A server's drive tray runs in its bay on two side rails, and this one, on the left, also carries two light pipes; 200,000 are needed a year. From the tray's middle, the drive's connector end and the underside of the steel pan, the bay's guide takes a runner with its outer face at 55 mm, from 3.5 to 21.5 mm high and up to 4 mm behind the connector end. The pan's wall has its outside at 51.8 mm and ends at 135 mm; its collars, 4.8 mm outside, stand out 1.3 mm at 28.5 and 130.1 mm, 7.6 mm up, to be flared at 82 degrees, with flat screw heads on top. The pipes, 1.7 x 2.6 mm, start at heights of 8.5 and 16.5 mm, facing 2 x 4 mm LEDs, and rise between 7 and 24 mm to 14.5 and 18.7 mm. Each has a mouth flared to 4 mm high, a peg on its outer side at 27 mm, 1.5 mm across and 1 mm long, and the stub of its gate on top at 92 mm. The front joins at 154.8 mm with a 2.2 mm screw, 48 mm out and 12.5 mm up, and a frame that ends at 45.3 mm, with tongues 1.2 mm thick reaching to 47.3 mm at its top and bottom.

I mould the rail in PA6-GF30 V0, 3 thick, with a rear end tapered on three faces to find the guide. Round each collar a pad fills the 0.2 gap to the pan, the seat is countersunk at 82 degrees, and a recess 1.9 deep keeps the screw's head below the running face. The rear seat is a slot 0.8 longer, as the plastic shrinks and swells over 101.6 mm.

The pipe channels are 1.9 deep and 2.8 high, open inward, where the pan's wall closes them. Past the end of that wall they open outward instead, behind a 1 mm cover. The two mould halves can so form them without a slide. At the rear, three prongs reach past the pipes' ends and keep each LED's light to its own pipe.

The foot turns inward to 45.5, with a boss for the screw and steps for the frame's tongues. Pockets core the thick lower half.

CAD program (FreeCAD, mm):

```python
"""Left rail."""

from math import atan2, radians, sin, tan

import FreeCAD as App
import Part
from FreeCAD import Vector

DRAFT = 1
DRIVE_L, BAY_W = 147, 102
HOLE_YS, HOLE_UP, HOLE_D, HEAD_CONE = (28.5, 28.5 + 101.6), 6.35, 4, 82
PAN_T = 0.8
DRIVE_Z = PAN_T + 0.45  # the drive's base: its lower edges lie in the walls' bends, just above the floor
HOLE_Z = DRIVE_Z + HOLE_UP
PAN_OUT = BAY_W / 2 + PAN_T
WALL_FRONT = 135
COLLAR_H = 1.3
COLLAR_NECK = 0.5
FLARE_SLOPE = tan(radians(HEAD_CONE / 2))
RAIL_IN = 52
RAIL_OUT = 55
RAIL_LOW = 3.5
RAIL_TOP = 21.5
RAIL_LEAD = 6.5
LEFT_REAR = -3.5
RAIL_MID = (RAIL_LOW + RAIL_TOP) / 2
NOTCH_W, NOTCH_DEEP = 8, RAIL_OUT - PAN_OUT - COLLAR_H
COLLAR_SEAT, SEAT_SLIP = HOLE_D + PAN_T + 0.1, 0.8  # the countersunk seats, of which the rear one is a slot
RAIL_SCOOP = [(135.5, 0), (147, 0), (147, RAIL_LOW + 1, 1), (142, RAIL_LOW + 3.5, 4), (135.5, RAIL_LOW + 3.5, 1)]
COVER_Y, COVER_T = WALL_FRONT + 0.5, 1
POCKET_YS, POCKET_L, POCKET_ZS, FOOT_POCKET = (49, 79, 109), 28.8, (4.8, 11.8), (136.5, 153.5)  # coring of the left rail
FRAME_FRONT, FRAME_T = 154.8, 3
FOOT_X, TONGUE_L, TONGUE_T, TONGUE_H, FIT = 45.5, 2, 1.2, 4.5, 0.2  # the frame's tongues lap over the front of the feet
SCREW_L = 9.5
END_SCREW_X = 48
FOOT_BOSS_Y, BOSS_D, PILOT_D = DRIVE_L + 1, 5, 1.8
UPPER_PIPE, LOWER_PIPE = (16.5, 18.7), (8.5, 14.5)
PIPE_T, PIPE_H, PIPE_PLAY, PIPE_RISE, PIPE_BEND = 1.7, 2.6, 0.1, (7, 24), 15
PIPE_BAY = 5.4
PIPE_FLARE = 4.5
PEG_Y = 27
PEG_D = 1.5
PIPE_GATE_Y, GATE_ROOM = 92, (5, 0.4)  # each channel is notched over the stub of its pipe's gate
PIPE_REAR = LEFT_REAR + 2
PIPE_HOLE = (PIPE_T + 2 * PIPE_PLAY, PIPE_H + 2 * PIPE_PLAY)
EDGE_R = 0.6

X, Y, Z = Vector(1, 0, 0), Vector(0, 1, 0), Vector(0, 0, 1)


def polygon(points):
    """A face with straight sides."""
    return Part.Face(Part.makePolygon([*points, points[0]]))


def outline(x, corners):
    """A face at x through corners (y, z), or (y, z, radius) where they are rounded."""
    points = [Vector(x, c[0], c[1]) for c in corners]
    bends = []
    for i, corner in enumerate(corners):
        point = points[i]
        if len(corner) == 2:
            bends.append((point, point))
            continue
        radius = corner[2]
        back = (points[i - 1] - point).normalize()
        ahead = (points[(i + 1) % len(points)] - point).normalize()
        half = back.getAngle(ahead) / 2
        reach = radius / tan(half)
        middle = point + (back + ahead).normalize() * (radius / sin(half) - radius)
        bends.append((point + back * reach, middle, point + ahead * reach))
    edges = []
    for i, bend in enumerate(bends):
        edges.append(Part.LineSegment(bends[i - 1][-1], bend[0]).toShape())
        if len(bend) == 3:
            edges.append(Part.Arc(*bend).toShape())
    return Part.Face(Part.Wire(edges))


def ribbon(heights, start, end, width):
    """A band of even width along a pipe's line, with rounded bends."""
    (y1, y2), (z1, z2), half = PIPE_RISE, heights, width / 2
    shift = half * tan(atan2(z2 - z1, y2 - y1) / 2)
    return outline(-RAIL_IN, [
        (start, z1 - half), (y1 + shift, z1 - half, PIPE_BEND + half),
        (y2 + shift, z2 - half, PIPE_BEND - half), (end, z2 - half),
        (end, z2 + half), (y2 - shift, z2 + half, PIPE_BEND + half),
        (y1 - shift, z1 + half, PIPE_BEND - half), (start, z1 + half)])


def block(xs, ys, zs):
    """A block between two x, two y and two z."""
    return Part.makeBox(xs[1] - xs[0], ys[1] - ys[0], zs[1] - zs[0], Vector(xs[0], ys[0], zs[0]))


def rounded(solid, radius):
    """A block with its edges along x rounded."""
    return solid.makeFillet(radius, [e for e in solid.Edges if abs(e.tangentAt(e.FirstParameter).x) > 0.9])


def sector(xs, radii, y, z, side, angle):
    """A cylinder or cone along x, turned through an angle from the given side."""
    a, b = Vector(xs[0], y, z), Vector(xs[1], y, z)
    return polygon([a, a + side * radii[0], b + side * radii[1], b]).revolve(a, X, angle)


def drafted(y, zs):
    """A block on the rail's inside from y to the front, with draft on its rear, bottom and top."""
    lean = (RAIL_IN - FOOT_X) * tan(radians(DRAFT))
    plan = polygon([Vector(-RAIL_IN, y, 0), Vector(-FOOT_X, y + lean, 0),
                    Vector(-FOOT_X, FRAME_FRONT, 0), Vector(-RAIL_IN, FRAME_FRONT, 0)])
    front = polygon([Vector(-RAIL_IN, y, zs[0]), Vector(-FOOT_X, y, zs[0] + lean),
                     Vector(-FOOT_X, y, zs[1] - lean), Vector(-RAIL_IN, y, zs[1])])
    return plan.extrude(Z * (2 * RAIL_TOP)).common(front.extrude(Y * (FRAME_FRONT - y)))


def around(middle, width):
    return middle - width / 2, middle + width / 2


# the rail with its tapered end
piece = outline(-RAIL_IN, [
    (LEFT_REAR, RAIL_LOW + 0.4, 0.5), (LEFT_REAR + RAIL_LEAD, RAIL_LOW, 5), (FRAME_FRONT, RAIL_LOW), (FRAME_FRONT, RAIL_TOP),
    (LEFT_REAR + RAIL_LEAD, RAIL_TOP, 5), (LEFT_REAR, RAIL_TOP - 1)]).extrude(X * (RAIL_IN - RAIL_OUT))
piece = piece.cut(polygon([
    Vector(1 - RAIL_OUT, LEFT_REAR, 0), Vector(-RAIL_OUT, LEFT_REAR, 0),
    Vector(-RAIL_OUT, LEFT_REAR + RAIL_LEAD / 2, 0)]).extrude(Z * RAIL_TOP))

# recesses for the heads of the drive screws
notch_xs = (-RAIL_OUT, NOTCH_DEEP - RAIL_OUT)
for y in HOLE_YS:
    piece = piece.cut(block(notch_xs, around(y, NOTCH_W), (0, HOLE_Z)))
    piece = piece.cut(sector(notch_xs, (NOTCH_W / 2, NOTCH_W / 2), y, HOLE_Z, Y, 180))
piece = piece.cut(outline(-RAIL_OUT, RAIL_SCOOP).extrude(X * NOTCH_DEEP))
for y in HOLE_YS:  # pads lie on the pan's wall
    piece = piece.fuse(block((-RAIL_IN, -PAN_OUT), around(y, NOTCH_W), (RAIL_LOW, HOLE_Z + NOTCH_W / 2)))

# seats for the pan's collars
sink = COLLAR_H - COLLAR_NECK
seat_r = COLLAR_SEAT / 2
seat_x = -PAN_OUT - COLLAR_H
slot_rear, slot_front = around(HOLE_YS[0], SEAT_SLIP)
for xs, radii in (((seat_x, seat_x + sink), (seat_r + sink * FLARE_SLOPE, seat_r)),
                  ((seat_x + sink, -PAN_OUT), (seat_r, seat_r))):
    middle = polygon([
        Vector(xs[0], slot_rear, HOLE_Z - radii[0]), Vector(xs[1], slot_rear, HOLE_Z - radii[1]),
        Vector(xs[1], slot_rear, HOLE_Z + radii[1]), Vector(xs[0], slot_rear, HOLE_Z + radii[0])]).extrude(Y * SEAT_SLIP)
    slot = middle.fuse(sector(xs, radii, slot_rear, HOLE_Z, Z, 180))
    slot = slot.fuse(sector(xs, radii, slot_front, HOLE_Z, Z * -1, 180))
    piece = piece.cut(slot)
    piece = piece.cut(sector(xs, radii, HOLE_YS[1], HOLE_Z, Z, 360))

# the foot and its screw boss
boss_low, boss_high = around(RAIL_MID, BOSS_D)
foot = drafted(FRAME_FRONT - FRAME_T, (RAIL_LOW, RAIL_TOP))
boss = drafted(FOOT_BOSS_Y, (boss_low, boss_high))
foot_xs = (-RAIL_IN, -FOOT_X)
edge_radii = (EDGE_R, EDGE_R - (RAIL_IN - FOOT_X) * tan(radians(DRAFT)))
for zs, z, side in (((boss_low, boss_low + EDGE_R), boss_low + EDGE_R, Y * -1),
                    ((boss_high - EDGE_R, boss_high), boss_high - EDGE_R, Z)):
    boss = boss.cut(block(foot_xs, (FOOT_BOSS_Y, FOOT_BOSS_Y + EDGE_R), zs))
    boss = boss.fuse(sector(foot_xs, edge_radii, FOOT_BOSS_Y + EDGE_R, z, side, 90))
foot = foot.fuse(boss)
for zs in ((0, RAIL_LOW + TONGUE_H + FIT), (RAIL_TOP - TONGUE_H - FIT, 2 * RAIL_TOP)):
    foot = foot.cut(block((-FOOT_X - TONGUE_L, 0), (FRAME_FRONT - TONGUE_T, FRAME_FRONT), zs))
foot = foot.cut(Part.makeCylinder(PILOT_D / 2, SCREW_L, Vector(-END_SCREW_X, FRAME_FRONT, RAIL_MID), Y * -1))
piece = piece.fuse(foot)
piece = piece.fuse(block((-RAIL_IN, COVER_T - RAIL_IN), (COVER_Y, FRAME_FRONT), (RAIL_LOW, RAIL_TOP)))

pockets = [((-RAIL_IN - PIPE_HOLE[0], -RAIL_IN), around(y, POCKET_L)) for y in POCKET_YS]
for xs, ys in [*pockets, ((-RAIL_OUT, 2.5 - RAIL_OUT), FOOT_POCKET)]:
    piece = piece.cut(rounded(block(xs, ys, POCKET_ZS), 1))

# the light pipes' channels begin between three prongs, and open outward where the pan's wall ends
for heights in (UPPER_PIPE, LOWER_PIPE):
    piece = piece.cut(ribbon(heights, LEFT_REAR, COVER_Y, PIPE_HOLE[1]).extrude(X * -PIPE_HOLE[0]))
    piece = piece.cut(block((-RAIL_OUT, -RAIL_IN), (COVER_Y - 1, FRAME_FRONT), around(heights[1], PIPE_HOLE[1])))
    piece = piece.cut(block((-RAIL_IN - PIPE_HOLE[0], -RAIL_IN), around(PIPE_GATE_Y, GATE_ROOM[0]),
                            (heights[1], heights[1] + PIPE_HOLE[1] / 2 + GATE_ROOM[1])))
    low, high = around(heights[0], PIPE_BAY)
    piece = piece.cut(
        outline(-RAIL_IN, [(LEFT_REAR, low), (PIPE_FLARE, low, 1), (PIPE_FLARE, high, 1), (LEFT_REAR, high)])
        .extrude(X * -PIPE_HOLE[0])
    )
    piece = piece.cut(
        rounded(block((-RAIL_OUT, -RAIL_IN), around(LEFT_REAR, 2 * (PIPE_REAR - LEFT_REAR)), (low, high)), 1.2)
    )
    piece = piece.cut(
        Part.makeCylinder(PEG_D / 2 + PIPE_PLAY, RAIL_OUT - RAIL_IN, Vector(-RAIL_OUT, PEG_Y, heights[1]), X)
    )

result = piece.removeSplitter()
Part.show(result)
```
